Grippers bolt to this part at the end of a 280 kg handling robot, so its outer face, z = 0, follows ISO 9409-1-200: Ø125 H7 recess 8 mm deep, ten M12 threads at 30° steps on a 200 mm circle, and locating holes of Ø12 and Ø10 H7 opposite each other on it. Behind it, the twist reducer's Ø112 output ends at z = 36 with eight M12 threads on an 84 mm circle and a Ø8 hole for a clocking pin, 25 mm off the axis toward the Ø12 locating hole and midway between two of these threads, and a fixed guard of Ø174 ends at z = 40.5. An emergency stop passes 3.0 kN·m, coolant and frequent gripper changes are normal, and 300 are needed a year.

The standard fixes the face; the part's own task is to bring it to the reducer. It is turned from C45 bar: a Ø250 rim, 15 mm thick, gives the M12 threads 1.25 diameters, and a Ø172 hub reaches back to the output. There a 3 mm deep seat centres it on Ø112 and runs 1.5 mm from the guard, which keeps chips away from the reducer's seal.

Eight M12 screws of class 12.9 sit in the recess, with their heads sunk 13 mm so that a gripper's spigot can enter. They hold 8 × 65 kN × 0.15 × 0.042 m = 3.3 kN·m by friction, against 3.0. A reamed Ø8 hole takes a diamond pin that only sets the angle.

Nickel plating protects the face. Paint would spoil its fit and wear off.

CAD program (OpenSCAD, mm):

```openscad
// Tool flange.

$fn = 96;

FLANGE_L = 265;  // wrist centre to tool face
CLEARANCE = 13.5;  // M12
COUNTERBORE = 20;
EDGE = 1;  // chamfer on turned edges

TWIST_SEAT_Z = -165;
TWIST_OUTPUT_D = 112;
TWIST_OUTPUT_L = 64;

TOOL_R = 125;
TOOL_T = 15;
TOOL_HUB_R = 86;
TOOL_RECESS_D = 125;
TOOL_RECESS = 8;
TOOL_PCD = 200;
TOOL_SEAT_Z = FLANGE_L + TWIST_SEAT_Z - TWIST_OUTPUT_L;
TOOL_TOP_Z = TOOL_SEAT_Z + 3;

eps = 1;

module around(r, count, first = 0) {
    for (k = [0 : count - 1])
        rotate([0, 0, first + 360 * k / count])
            translate([r, 0, 0])
                children();
}

// A cylinder on the z axis, from z0 to z1.
module rod(d, z0, z1) {
    translate([0, 0, z0])
        cylinder(d = d, h = z1 - z0);
}

module tool_flange() {
    rotate_extrude($fn = 360)
        polygon([
            [0, TOOL_RECESS],
            [TOOL_RECESS_D / 2, TOOL_RECESS],
            [TOOL_RECESS_D / 2, EDGE],
            [TOOL_RECESS_D / 2 + EDGE, 0],
            [TOOL_R - EDGE, 0],
            [TOOL_R, EDGE],
            [TOOL_R, TOOL_T - EDGE],
            [TOOL_R - EDGE, TOOL_T],
            [TOOL_HUB_R, TOOL_T],
            [TOOL_HUB_R, TOOL_TOP_Z - EDGE],
            [TOOL_HUB_R - EDGE, TOOL_TOP_Z],
            [TWIST_OUTPUT_D / 2 + EDGE, TOOL_TOP_Z],
            [TWIST_OUTPUT_D / 2, TOOL_TOP_Z - EDGE],
            [TWIST_OUTPUT_D / 2, TOOL_SEAT_Z],
            [0, TOOL_SEAT_Z]
        ]);
}

// Counterbored holes for the screws into the reducer.
module tool_holes(sunk = 13) {
    around(42, 8, 22.5) {
        rod(CLEARANCE, TOOL_RECESS - eps, TOOL_SEAT_Z + eps);
        rod(COUNTERBORE, TOOL_RECESS - eps, TOOL_RECESS + sunk);
    }
}

// clocks the flange on its reducer
module tool_dowel_hole(d = 8, depth = 10) {
    translate([25, 0, 0])
        rod(d, TOOL_SEAT_Z - depth - 1, TOOL_SEAT_Z + eps);
}

// Ten M12 threads, with a reamed dowel hole on either side.
module tool_flange_holes() {
    for (a = [0 : 30 : 330])
        rotate([0, 0, a])
            translate([TOOL_PCD / 2, 0, 0])
                rod(a == 180 ? 10 : 12, -eps, TOOL_T + eps);
}

difference() {
    tool_flange();
    tool_holes();
    tool_dowel_hole();
    tool_flange_holes();
}
```
